Please design the hub that joins a rubber tyre to a gearmotor shaft on a small indoor robot. We need 6,000 a year. Measure along the axle from the tyre's middle plane, inboard negative.

The nylon shaft is 5.4 mm in diameter with two flats 3.7 apart, and ends at -4. The body wall's outer face is at -11.5. Two screw heads on the wall, 22.3 from the axle, reach out to -9.1.

The tyre is 15 wide and 65 across. Its bore is 49 over the middle 12 mm and 54 at both sides; it is stretched into place and must stay there. The wheel carries 4 N and up to 0.08 N m. Pupils push it onto the shaft by hand and pull it off again for repairs.

The tyre needs a well between two lips, and the shaft a grip that a hand can make. Injection-moulded ABS gives both; two slides in the mould form the well.

The well is 50 mm in diameter, so it stretches the 49 mm bore by 1 mm. The 54 mm lips keep the tyre from walking off. A 3 mm web with eight oval holes joins rim and boss.

The bore has 0.1 mm of play all round and six small ribs, which the shaft crushes by 0.15 mm each. That takes up the spread in shaft sizes without a hard press. Four of the ribs bear on the flats and carry the torque: 80 / (2 x 1.2) = 33 N each on the loaded pair.

The bore is 6.5 mm deep, and its floor stops the shaft with the boss 1 mm clear of the wall. A blind hole from outside cores the boss, which would otherwise be a thick lump that sinks.

CAD program (CadQuery, mm):

```python
"""Wheel hub."""

import math
import cadquery as cq

T = 1.5  # the body's wall
BOX_W = 95
SHAFT_D, SHAFT_FLAT, SHAFT_OUT = 5.4, 3.7, 9
MOTOR_X = BOX_W / 2 - T
WHEEL_W = 15
TRACK = 118
RIM_D, WELL_D, RIM_LIP, RIM_BORE = 54, 50, 1.5, 45.4  # the well holds the tyre's bead
DISH_D = 46.6
WEB_TOP, WEB_T, HUB_FILLET = 4.4, 3, 0.8
CAP_D, CAP_TOP, CAP_HOLE = 14, 6, 3.2
SPOKE_HOLES, SPOKE_PCD, SPOKE_HOLE = 8, 30.6, (9.4, 7.4)
BOSS_D, BOSS_END = 9.4, -10.5
SHAFT_END = MOTOR_X + SHAFT_OUT - TRACK / 2
BORE_PLAY = 0.1  # a side, between the ribs
RIB_GRIP, RIB_R, RIB_PITCH = 0.15, 0.5, 2.4  # the shaft crushes each rib by RIB_GRIP
DRAFT = math.tan(math.radians(1))


def hub_section():
    half, rim, well, bore, boss = WHEEL_W / 2, RIM_D / 2, WELL_D / 2, RIM_BORE / 2, BOSS_D / 2
    under = WEB_TOP - WEB_T
    return cq.Workplane("XZ").polyline([
        (0, CAP_TOP), (CAP_D / 2 - 0.8, CAP_TOP), (CAP_D / 2, WEB_TOP), (bore - 0.8, WEB_TOP), (DISH_D / 2, half),
        (rim - 0.1, half), (rim, half - RIM_LIP), (well, half - RIM_LIP - 0.1), (well, RIM_LIP - half + 0.1), (rim, RIM_LIP - half),
        (rim, -half), (bore, -half), (bore - 0.2, under), (boss, under), (boss - 0.25, BOSS_END), (0, BOSS_END)]).close()


def shaft(z, length, play=0):
    plane = cq.Workplane("XY", origin=(0, 0, z))
    flats = plane.rect(SHAFT_FLAT + 2 * play, 2 * SHAFT_D).extrude(length)
    return plane.circle(SHAFT_D / 2 + play).extrude(length).intersect(flats)


def crush_ribs(length):
    """Two on each flat of the bore, which carry the torque, and one on each round."""
    beyond = 2 * (RIB_R - RIB_GRIP)
    y = (SHAFT_D + beyond) / 2
    return (
        cq.Workplane("XY", origin=(0, 0, BOSS_END))
        .rarray(SHAFT_FLAT + beyond, RIB_PITCH, 2, 2)
        .polygon(4, 2 * RIB_R)
        .extrude(length)
        .pushPoints([(0, -y), (0, y)])
        .polygon(4, 2 * RIB_R)
        .extrude(length)
    )


def spoke_hole():
    grow = 2 * DRAFT * WEB_T
    return (
        cq.Workplane("XY", origin=(0, 0, WEB_TOP - WEB_T))
        .ellipse(SPOKE_HOLE[0] / 2, SPOKE_HOLE[1] / 2)
        .workplane(offset=WEB_T)
        .ellipse(SPOKE_HOLE[0] / 2 + grow, SPOKE_HOLE[1] / 2 + grow)
        .loft(combine=True)
    )


hub = hub_section().revolve(360, (0, 0, 0), (0, 1, 0))
hub = hub.edges(">Z").fillet(HUB_FILLET)
for z in (WEB_TOP, WEB_TOP - WEB_T):
    hub = hub.edges("%CIRCLE").filter(lambda e: abs(e.Center().z - z) < 0.01).fillet(HUB_FILLET)

hole = spoke_hole().val()
hub = hub.cut(
    cq.Workplane("XY")
    .polarArray(SPOKE_PCD / 2, 0, 360, SPOKE_HOLES)
    .eachpoint(lambda loc: hole.moved(loc), True)
)

hub = hub.cut(shaft(BOSS_END, SHAFT_END - BOSS_END, BORE_PLAY))  # the shaft's end is its stop
hub = hub.union(crush_ribs(SHAFT_END - BOSS_END))
hub = hub.cut(cq.Workplane(obj=cq.Solid.makeCone(
    SHAFT_D / 2 + 0.3, SHAFT_FLAT / 2 - 0.2, 1, cq.Vector(0, 0, BOSS_END))))  # lead-in
hub = hub.cut(cq.Workplane(obj=cq.Solid.makeCone(
    CAP_HOLE / 2 - 0.15, CAP_HOLE / 2, CAP_TOP - SHAFT_END - RIM_LIP, cq.Vector(0, 0, SHAFT_END + RIM_LIP))))

result = hub
```
